Inside the hollow rod of a knee damper, a stem passes the 0.8 mm lift of an adjusting cam up to a throat, where it throttles the oil without ever shutting it off. From the cam's axis, the cam's surface lies between 2.1 and 2.9 mm up; the rod's 4.1 mm bore runs from 5 to 53.9 mm and ends in a 140 degree drill point that opens into a 2.4 mm throat, and a 2.5 mm side hole feeds oil in at 52.4 mm. Oil at up to 105 bar must not escape down the bore, and it is this pressure that keeps the stem on the cam. Plan on 1,500 a year.

The bore suggests the stock: 4 mm drawn stainless rod slides in 4.1 mm with no work on its length, so only the ends are turned. 303 cuts cleanly.

The stem is 51.9 mm long. Its tip is a cone that narrows from 3 to 1.4 mm. At the cam's low point it stands just short of the throat and leaves roughly 3 mm² open; at the high point it enters and leaves about 0.8 mm². It cannot shut the throat.

Behind the cone the stem is necked to 3 mm, past the side hole, which leaves 6 mm² around it for the oil.

Near the foot, a groove 2.5 mm in diameter takes a 1 mm O-ring, squeezed by a fifth in the bore. Pressure on the bore's 13.2 mm² pushes with 139 N, and the groove's core bears that at 28 MPa. The foot is flat, with its edge chamfered.

The part in OpenSCAD (millimetres):

```openscad
// Extension stem, foot down; z = 0 lies 6 mm above the cam's axis.

$fn = 96;

cam_z = -6;
cam_neck = [5, 4.4];
cam_throw = 0.4;
throat = [47.9, 55];
stem_z = cam_z - cam_throw + cam_neck[0] / 2;
stem_seal = 2.5;
stem_top = throat[0] + 0.1;
stem = [
    [0, stem_z], [1.7, stem_z], [2, stem_z + 0.3],
    [2, stem_seal - 0.7], [1.25, stem_seal - 0.7],
    [1.25, stem_seal + 0.7], [2, stem_seal + 0.7],
    [2, stem_top - 8], [1.5, stem_top - 6], [1.5, stem_top - 1.3],
    [0.7, stem_top], [0, stem_top]
];

rotate_extrude()
    polygon(stem);
```
